The wooden surround of a bed hangs on the ends of steel tubes that butt against its inner face, and this part joins each tube to the board. The same part must suit a tube 40 mm wide and 30 mm high and one 25 mm square. From the tube's centre, the board reaches 28 mm down and more than 50 mm up; it is 15 mm thick, and nothing may break through its face. People lift the bed by these boards, which puts about 300 N on each joint. The smaller tube is otherwise closed, and both are coated in a hot oven. Yearly need: 24,000, six to a bed.

At 24,000 a year one stamped outline for both tubes pays for its die. The plate is S235, 84 x 52 x 4 mm with 6 mm corners, welded across the tube's end and powder coated with it. It reaches 26 mm below the centre, inside the board's 28.

Four 4.5 mm holes, 66 mm apart across and 34 mm in height, take 4.2 mm tapping screws. Beside the wider tube an 8 mm screw head keeps 9 mm clear for the weld and the driver. Lifting puts only 75 N on each screw. Through 4 mm of steel a 13 mm screw bites 9 mm into the board, and its 11 mm deep pilot hole leaves 4 mm of wood behind the face. The 6.6 mm hole in the middle lets hot air out of the closed tube.

CAD program (OpenSCAD, mm):

```openscad
// End plate.

$fn = 96;

SCREW_HOLE = 4.5;
THIN = 4;
M6_HOLE = 6.6;
END_PLATE = [84, 52];
END_HOLES = [66, 34];  // they carry the surround
CORNER_R = 6;

module end_profile() {
    difference() {
        offset(r = CORNER_R)
            square([END_PLATE.x - 2 * CORNER_R, END_PLATE.y - 2 * CORNER_R], center = true);

        for (x = [-1, 1], y = [-1, 1])
            translate([x * END_HOLES.x / 2, y * END_HOLES.y / 2])
                circle(d = SCREW_HOLE);

        circle(d = M6_HOLE);  // the middle hole vents the smaller, closed tube
    }
}

rotate([90, 0, 90])
    linear_extrude(height = THIN, center = true)
        end_profile();
```
